Four folding arms of an aircraft snap open and shut by hand. In each hinge a spring pushes this part up against a cam that turns with the arm. Heights are from the seat of the hinge's flange.

- It slides without turning on a 4.4 mm shaft with two flats 3.0 mm apart.
- Below: a spring, 7.4 mm outside, 5 mm inside, seated at -0.5 mm. It is 8.2 mm long when free, has 43 N/mm, and must not be pressed below 6.2 mm.
- Above: the arm's cam, a ring from 4.5 to 8.8 mm across with its face at 8.4 mm, to be grooved to suit. In the front hinges it needs two pairs of opposite grooves, 55° apart at the closest.
- Around: a bore that narrows upward to 9.0 mm.
- With the arm 4 to 5° short of the detent, the pull home must exceed 0.12 N·m before friction.
- Greased, thousands of folds; 1,600,000 a year.

Two opposite lobes load the shaft evenly, so the part doesn't tilt as it slides. Their flanks rise 1 mm in 19°, which is 3.0 mm per radian. With the underside at 6.5 mm the spring is 7.0 mm long in the detent and gives 52 N. Standing 4° up the flank it gives about 61 N, so the pull is 61 × 3.0 = 0.18 N·m.

The lobes reach 0.8 mm past the other cam's face. Riding over it presses the spring to 6.2 mm, its limit. Each lobe is 14° wide at its tip and 44° at that face, so grooves 55° apart still leave 11° of land between them.

The disc is 8.6 mm across and 1.7 mm thick under the lobes. Its bore has flats 0.04 mm clear on each side. Lobes and keyed bore would be costly to cut at this number, so I mould it from 420 steel powder and harden it to 50 HRC against wear.

CAD program (FreeCAD, mm):

```python
"""Slide cam."""

import math
import FreeCAD as App
import Part
from FreeCAD import Vector

CAM_Z = 9.2
CAM_LIFT = 0.8
CAM_R = 4.3
LOBE = 7
FLANK = 19
KEY_D = 4.4
KEY_FLATS = 3
SLIDE_CAM_Z = 6.5


def polar(r, angle, z):
    return Vector(r * math.cos(math.radians(angle)), r * math.sin(math.radians(angle)), z)


def block(x0, x1, y0, y1, z0, z1):
    return Part.makeBox(x1 - x0, y1 - y0, z1 - z0, Vector(x0, y0, z0))


def post(d, z0, z1):
    """A round boss or hole, d across."""
    return Part.makeCylinder(d / 2, z1 - z0, Vector(0, 0, z0))


def cam_lobes(heading):
    """Two opposite lobes with radial flanks; the arm cam's grooves have the same shape."""
    def fan(a, z):
        half = LOBE + FLANK * (CAM_Z - z)
        points = [polar(r, a + s * half, z) for r, s in ((1.2, -1), (6, -1), (6, 1), (1.2, 1))]
        return Part.makePolygon(points + points[:1])

    return [Part.makeLoft([fan(a, CAM_Z - CAM_LIFT - 0.25), fan(a, CAM_Z + 0.15)], True, True)
            for a in (heading, heading + 180)]


cam = post(2 * CAM_R, SLIDE_CAM_Z, CAM_Z)

waste = block(-7, 7, -7, 7, CAM_Z - CAM_LIFT - 0.2, 20)
for lobe in cam_lobes(90):
    waste = waste.cut(lobe)
cam = cam.cut(waste)

key = post(KEY_D + 0.1, 0, 20).common(block(-KEY_FLATS / 2 - 0.04, KEY_FLATS / 2 + 0.04, -3, 3, -1, 20))
cam = cam.cut(key)

result = cam.removeSplitter()
Part.show(result)
```
